- Closes the end of a short drive shaft, so that a hub cannot slide off it.
- An M10 screw in the shaft's end, with a spring washer 16 mm across, presses on it with up to 10 kN.
- The shaft ends 1 mm inside the hub's face, so the hub takes that force.
- One design should serve four places. Hub bore and outside: 28 / 44.8 mm, 28 / 60 mm, 25 / 40 mm and 25 / 55 mm.
- At the first and third, a standing gearbox case surrounds the hub; its face lies 0.5 mm behind the hub's.
- The drives use straight teeth, which add no end thrust.
- Oil mist; slow turning.
- Four per machine: 160 a year.

One flat disc fits all four ends if it reaches well past the 28 mm bore without needing a larger hub. At 44 mm across it bears on 8 mm of the 28 mm hubs all round, save at their 8 mm wide keyway, where 4.6 mm is left. On the 40 mm hub it stands out by 2 mm, and there runs 0.5 mm clear of the standing case.

The screw presses near the middle while the hub holds the washer at its edge, so it bends. Across a diameter the moment is about 10 000 x 7.4 / π = 24 N m. With 33 mm of width and 5 mm of thickness the stress is near 170 MPa, which C45 carries.

The 11 mm hole clears the M10 screw. It is laser-cut from plate, tumbled to take off the burr that would tilt it on the hub, and blackened.

CAD program (FreeCAD, mm):

```python
"""Stub washer."""

import FreeCAD as App
import Part
from FreeCAD import Vector

# Hole, outside diameter, thickness
SMALL_WASHER = (11, 44, 5)


def annulus(d, bore, z0, z1):
    outer = Part.makeCylinder(d / 2, z1 - z0, Vector(0, 0, z0))
    inner = Part.makeCylinder(bore / 2, z1 - z0, Vector(0, 0, z0))
    return outer.cut(inner)


bore, d, b = SMALL_WASHER

washer = annulus(d, bore, 0, b)

result = washer
Part.show(result)
```
